- Holds a camera's image sensor and tilts it from level to straight down.
- Datum: the tilt axis, in the camera's middle plane; x left along the axis. "Ahead" means toward the view.
- Sensor: body 8.4 x 8.4 mm, from 8.3 to 11.3 ahead of the axis, with a 6.5 mm lens barrel to 16.6 ahead. A flat lead leaves its back. It weighs 0.8 g.
- Left: a servo's face at x 6.6. Its shaft is 3.6 mm across with flats 2.8 apart, and ends at x 4.4.
- Right: a bearing hole of 3.35 mm, its face at x -6.6.
- A screw boss of the housing stands 13.6 mm from the axis, above and ahead. The lens looks through an 11 mm slot, which this part should fill from behind as far as it can.
- Servo torque 0.01 N m, 45 degrees a second. 60,000 a year.

A half drum, open at the back, does the work of a whole one: the sensor and its lead go in from behind, and the mould opens along the lens. It is black ABS with 1.2 mm walls.

The radius is 13.3 mm, which clears the screw boss by 0.3 mm, and the width is 11.4, a little more than the slot. With the lens at either end of its travel, the slot's far end stays partly open, which I accept for the simpler moulding.

A 9 mm tube surrounds the lens barrel and centres it in a 6.6 mm bore. The sensor's body stops against the drum's inner wall, and a little glue at its edges keeps it from sliding back out.

Hubs on both sides reach x ±6.4 and leave 0.2 mm of play each. The left one has a flatted hole, 0.03 mm clear all round, with a chamfer to find the servo's shaft; one slide forms it. The right one carries a 3 mm pivot. The sensor asks for about 0.0001 N m, so plain plastic bearings will do.

The model, in CadQuery:

```python
"""Lens drum."""

import math
import cadquery as cq

THIN = 1.2
DRAFT = 0.6
BOSS_DRAFT = 1
DRUM_R, DRUM_W, DRUM_HUB, BARREL_D, BARREL_END = 13.3, 11.4, (5.8, 6.4), 9, 17
PIVOT_D, PIVOT_END = 3, 9.5
SENSOR_Y = -11.3
SENSOR_BARREL_D = 6.5
SPLINE = (3.6, 2.8, 2)


def spline_outline(workplane, play):
    r, flat = SPLINE[0] / 2 + play, SPLINE[1] / 2 + play
    x = math.sqrt(r**2 - flat**2)
    return (
        workplane.moveTo(-x, -flat)
        .lineTo(x, -flat)
        .threePointArc((r, 0), (x, flat))
        .lineTo(-x, flat)
        .threePointArc((-r, 0), (-x, -flat))
        .close()
    )


def drum_socket():
    """The hole for the servo's shaft in the drum's side, with its lead-in."""
    start = DRUM_W / 2 - THIN - 0.3
    socket = spline_outline(cq.Workplane("YZ", origin=(start, 0, 0)), 0.03).extrude(DRUM_HUB[1] - start)
    lead_in = spline_outline(cq.Workplane("YZ", origin=(DRUM_HUB[1] - 0.6, 0, 0)), 0.43 - 0.6)
    lead_in = spline_outline(lead_in.workplane(offset=0.6), 0.43).loft()
    return socket.union(lead_in)


def drum_body(inset):
    slab = cq.Workplane("XZ").rect(DRUM_W - 2 * inset, 40).extrude(20, taper=DRAFT)
    return cq.Workplane("YZ").circle(DRUM_R - inset).extrude(10, both=True).intersect(slab)


def make_lens_drum():
    """Carries the image sensor, looks along -y, and fills most of the housing's slot from behind."""
    barrel = (
        cq.Workplane("ZX", origin=(0, -BARREL_END, 0))
        .circle(BARREL_D / 2)
        .extrude(BARREL_END - 5, taper=-BOSS_DRAFT)
    )
    hub = (
        cq.Workplane("YZ", origin=(DRUM_W / 2 - THIN, 0, 0))
        .circle(DRUM_HUB[0] / 2)
        .extrude(DRUM_HUB[1] - DRUM_W / 2 + THIN)
    )
    pivot = (
        cq.Workplane("YZ", origin=(-PIVOT_END, 0, 0))
        .circle(PIVOT_D / 2)
        .extrude(PIVOT_END - DRUM_HUB[1])
        .faces("<X")
        .chamfer(0.4)
    )
    sensor_bore = (
        cq.Workplane("XZ", origin=(0, SENSOR_Y, 0))
        .circle((SENSOR_BARREL_D + 0.1) / 2)
        .extrude(BARREL_END + SENSOR_Y, taper=-BOSS_DRAFT)
    )
    return (
        drum_body(0)
        .union(barrel)
        .cut(drum_body(THIN))
        .union(hub)
        .union(hub.mirror("YZ"))
        .union(pivot)
        .cut(sensor_bore)
        .cut(drum_socket())
    )


result = make_lens_drum()
```
